Two soft pads keep a rover's battery from rattling; that makes 100 a year.

Each one sticks to the underside of a flat bar that is 14 mm long in the sliding direction. The battery's top face runs 4.4 mm below the bar. The battery, 150 g with rounded ends, is pushed in from the rear by hand and slides under the pads. It must not catch on them or peel them off, and once home it must stay lightly pressed down.

Across the vehicle there is room for 20 mm per pad. The battery stays below about 45 °C.

The gap is 4.4 mm, so the pad is 6 mm thick and is squeezed by 1.6 mm when the battery is home. Foam takes that squeeze and also the spread in pack height, which a rigid block would not.

A square edge would hang 1.6 mm into the battery's path and be pushed off. I bevel the rear edge at 30°, so the pad is only 3 mm thick where the battery arrives. The pack enters with 1.4 mm to spare and then rides up the slope.

The pad is 14 mm long, the full length of the bar, for the most adhesive area. The bevel uses 5.2 mm of it and leaves 8.8 mm flat on the battery. The width is 10 mm.

The side view is the outline that is cut, from foam sheet 10 mm thick. The bevel then comes with the same cut and needs no second operation.

The model, in FreeCAD:

```python
"""Battery pad. Its side view lies in x and y: the bar's underside at y = 0, the bevel toward the rear, at -x."""

from math import radians, tan
import FreeCAD as App
import Part
from FreeCAD import Vector

RAMP_ANGLE = 30
PAD_L = 14
PAD_W = 10
PAD_T = 6
PAD_BEVEL_H = 3


def pad_outline():
    half = PAD_L / 2
    return [
        Vector(half, 0, 0),
        Vector(half, -PAD_T, 0),
        Vector(PAD_BEVEL_H / tan(radians(RAMP_ANGLE)) - half, -PAD_T, 0),
        Vector(-half, PAD_BEVEL_H - PAD_T, 0),
        Vector(-half, 0, 0),
    ]


points = pad_outline()
profile = Part.Face(Part.makePolygon(points + [points[0]]))
pad = profile.extrude(Vector(0, 0, PAD_W))

result = pad
Part.show(result)
```
